In our two-lane tape feeder, each lane has a sprung lever that keeps the peeled film tight. Both levers' springs need a fixed point on the frame, and one part is to serve both.

The frame there is an aluminium web 2 mm thick, with a reamed hole of 3.98 mm. From the web's middle plane, the springs' centrelines lie 4.5 mm out, one on each side. Nothing may stand more than 10.3 mm out, because the next feeder is close.

The springs are wound from 0.35 mm wire, with hook eyes 3.3 mm inside. Each pulls square to the hole's axis, with 1.3 N at rest and about 2 N when its lever is raised. The levers move all day, and the hooks must neither creep along the part nor slip off its end. Indoor use; 20,000 a year.

One straight pin, 4 mm in diameter and 12.6 mm long, passes through the web and carries a spring on each end. It is pressed in with 0.02 mm of interference. Nothing on it is wider than 4 mm, so it can go through the hole from one side; the leading edge is chamfered to start it. The middle length, which stays in the web, follows the leading groove with an edge of its own. Left sharp, 0.02 mm wider than the hole, that edge would shave the bore that it must grip, so it has a 0.2 mm chamfer as well.

A groove 1.5 mm wide, 4.5 mm from the middle on each side, keeps the hook near its plane. The neck in the groove is 1.5 mm thick. The collar left outside it is 4 mm across, wider than the 3.3 mm eye, so the hook cannot slide off endways.

At the neck 2 N, up to 1.3 mm from its root, gives only 2.6/0.33 = 8 MPa, so the springs do not decide the material. Pressing in is far harder on the neck. If the aluminium grips with about 150 MPa and friction is 0.15, the push is 0.15 × 150 × π × 4 × 2 = 570 N, or 320 MPa in the neck's 1.77 mm²; soft 303 yields at about 240 MPa. So the pin must not be pushed by its end: a forked tool, thinner than the 1.5 mm groove, pushes on the inner shoulder of the trailing groove. Stainless 303 is chosen because it turns cleanly and needs no plating that would upset the press fit. The pin is turned and parted from bar, then ground to size.

The part in FreeCAD (millimetres):

```python
"""Tension anchor."""

import FreeCAD as App
import Part
from FreeCAD import Vector

EDGE_BREAK = 0.2

ANCHOR_NECK = 1.5
ANCHOR_GROOVE = 1.5
ANCHOR_COLLAR = 1.8
TENSION_SPRING_Y = 4.5
TENSION_ANCHOR_D = 4  # its collars are wider than a hook's eye

d = TENSION_ANCHOR_D
neck = ANCHOR_NECK
start = -TENSION_SPRING_Y - ANCHOR_COLLAR
grooves = (-TENSION_SPRING_Y, TENSION_SPRING_Y)

r, end = d / 2, max(grooves) + ANCHOR_COLLAR
pin = Part.makeCylinder(r, end - start, Vector(0, 0, start))
pin = pin.makeChamfer(EDGE_BREAK, [e for e in pin.Edges if abs(e.CenterOfMass.z - start) < 0.01])
for z in grooves:
    base = Vector(0, 0, z - ANCHOR_GROOVE / 2)
    ring = Part.makeCylinder(r + 1, ANCHOR_GROOVE, base).cut(Part.makeCylinder(neck / 2, ANCHOR_GROOVE, base))
    pin = pin.cut(ring)

lead = min(grooves) + ANCHOR_GROOVE / 2  # here the middle length enters the web
pin = pin.makeChamfer(EDGE_BREAK, [e for e in pin.Edges if abs(e.CenterOfMass.z - lead) < 0.01 and abs(e.Curve.Radius - r) < 0.01])

result = pin
Part.show(result)
```
